Please draw the driven wheel of a gearbox's first helical stage. It also passes a lock nut's clamp force to a bearing.

Take the bearing's end face as zero, with millimetres counted towards the nut. The shaft is 28 in diameter, with a key 8 x 7 x 22 standing 3 proud. The nut, 38 outside, bears at 30. A fixed housing wall ends at 1.4, and nothing turning may touch it outside the bearing's 62 bore.

The driving pinion has 17 teeth, module 1.25, helix 22.8° right-hand and profile shift +0.2, on centres of 40. Its face runs from 3.4 to 31.4. We need 42 teeth.

Load: 63 N m in both directions at up to 580 rpm, in oil. Build rate: 1,500 a year.

The wheel has to clear the housing wall and still reach the bearing, so it gets a hub 40 mm in diameter and 6 mm long on one side. That puts the teeth 4.6 mm from the wall.

The teeth are 24 mm wide, 4 mm less than the pinion's, so small errors in axial position don't shorten the contact. The outside is 58.9 mm.

I turn the blank from 20MnCr5, broach the keyway, hob the teeth, case harden, and then grind bore and flanks. Between keyway and tooth root there is nearly 9 mm of metal. The short hub has only 2.2 mm at the keyway's corners, but it carries clamp force and no tooth load.

The web is solid. At this diameter a recess would save little and add a turning cut. Key pressure is 4.5 kN on 42 mm², about 106 MPa.

The model, in CadQuery:

```python
"""First wheel. The bearing's end face, zero in the brief, lies at z = 150 here; z counts towards the nut."""

from math import acos, atan, cos, degrees, pi, radians, sin, sqrt, tan
import cadquery as cq

NOSE_X = -234
PLATE_X, PLATE_T = NOSE_X, 25
INPUT_Z = 17
ADAPTER_L = 176
FLANGE_X = PLATE_X - PLATE_T - ADAPTER_L
PRESSURE_ANGLE = 20
HOB_TIP = [(-1, 1), (-0.75, 0.25), (0, 0), (0.75, 0.25), (1, 1)]  # shape of the root: across the gap, up the fillet
FIRST_CENTRES, FINAL_CENTRES = 40, 110
COUNTER_Z = INPUT_Z - FIRST_CENTRES
COUNTER_X = -sqrt(FINAL_CENTRES**2 - COUNTER_Z**2)

MODULE, PINION_TEETH, TEETH = 1.25, 17, 42
SHIFT = -0.2
HELIX = -acos(MODULE * (PINION_TEETH + TEETH) / 2 / FIRST_CENTRES)
THINNED = 0.18 / 2  # each tooth is thinned by half the backlash

KEY_WIDTH, KEY_IN_HUB = 8, 3.3
EDGE = 1
FIRST_PINION_FACE = (146, 174)
REAR_CONE_Z = 150
FIRST_HUB_D = 40
FIRST_HUB_L = 6
FIRST_HUB_FILLET = 1
FIRST_WHEEL_W = 24
FIRST_SEAT_D = 28
FIRST_WHEEL_Z = REAR_CONE_Z + FIRST_HUB_L
NUT_Z = FIRST_WHEEL_Z + FIRST_WHEEL_W
FIRST_MESH_Z = COUNTER_X - FLANGE_X - sum(FIRST_PINION_FACE) / 2


def polar(r, angle):
    return r * cos(angle), r * sin(angle)


def involute(angle):
    return tan(angle) - angle


def helical_teeth(z0, z1, middle):
    """A toothed disc from z0 to z1; at z = middle a tooth points along +x."""
    r, normal = MODULE * TEETH / 2 / cos(HELIX), radians(PRESSURE_ANGLE)
    across = atan(tan(normal) / cos(HELIX))
    base, root = r * cos(across), r - MODULE * (1.25 - SHIFT)
    tip = round(2 * (r + MODULE * (1 + SHIFT)), 1) / 2
    foot, pitch, twist = max(base, root + 0.4 * MODULE), 2 * pi / TEETH, tan(HELIX) / r

    def half(at):
        thickness = (pi / 2 + 2 * SHIFT * tan(normal) - THINNED / MODULE) / TEETH
        return thickness + involute(across) - involute(acos(base / at))

    radii = [foot + (tip - foot) * (k / 4) ** 1.5 for k in range(5)]
    section = cq.Workplane("XY", origin=(0, 0, z0))
    for k in range(TEETH):
        turn = k * pitch + twist * (z0 - middle)
        rising = [polar(at, turn - half(at)) for at in radii]
        falling = [polar(at, turn + half(at)) for at in reversed(radii)]
        gap = [
            polar(root + up * (foot - root), turn + pitch / 2 + side * (pitch / 2 - half(foot)))
            for side, up in HOB_TIP
        ]
        section = (
            section.spline(rising)
            .threePointArc(polar(tip, turn), falling[0])
            .spline(falling)
            .spline(gap)
        )
    return section.close().twistExtrude(z1 - z0, degrees(twist * (z1 - z0)))


hub_r, fillet_r = FIRST_HUB_D / 2, FIRST_HUB_FILLET
hub = (
    cq.Workplane("XZ")
    .moveTo(0, REAR_CONE_Z)
    .lineTo(hub_r - EDGE, REAR_CONE_Z)
    .lineTo(hub_r, REAR_CONE_Z + EDGE)
    .lineTo(hub_r, FIRST_WHEEL_Z - fillet_r)
    .threePointArc(
        (hub_r + fillet_r * (1 - sqrt(0.5)), FIRST_WHEEL_Z - fillet_r * (1 - sqrt(0.5))),
        (hub_r + fillet_r, FIRST_WHEEL_Z),
    )
    .lineTo(hub_r + fillet_r + 1, FIRST_WHEEL_Z)
    .lineTo(hub_r, NUT_Z - 1)
    .lineTo(0, NUT_Z - 1)
    .close()
    .revolve(360, (0, 0), (0, 1))
)

# A hub's bore with both chamfers
seat_r = FIRST_SEAT_D / 2
bore = (
    cq.Workplane("XZ")
    .polyline([
        (0, NUT_Z),
        (seat_r + EDGE, NUT_Z),
        (seat_r, NUT_Z - EDGE),
        (seat_r, REAR_CONE_Z + EDGE),
        (seat_r + EDGE, REAR_CONE_Z),
        (0, REAR_CONE_Z),
    ])
    .close()
    .revolve(360, (0, 0), (0, 1))
)

keyway = cq.Workplane("XY", origin=(0, 0, REAR_CONE_Z)).box(
    seat_r + KEY_IN_HUB, KEY_WIDTH, NUT_Z - REAR_CONE_Z, centered=(False, True, False)
)

wheel = (
    hub.union(helical_teeth(FIRST_WHEEL_Z, NUT_Z, FIRST_MESH_Z))
    .cut(bore)
    .cut(keyway)
)

result = wheel
```
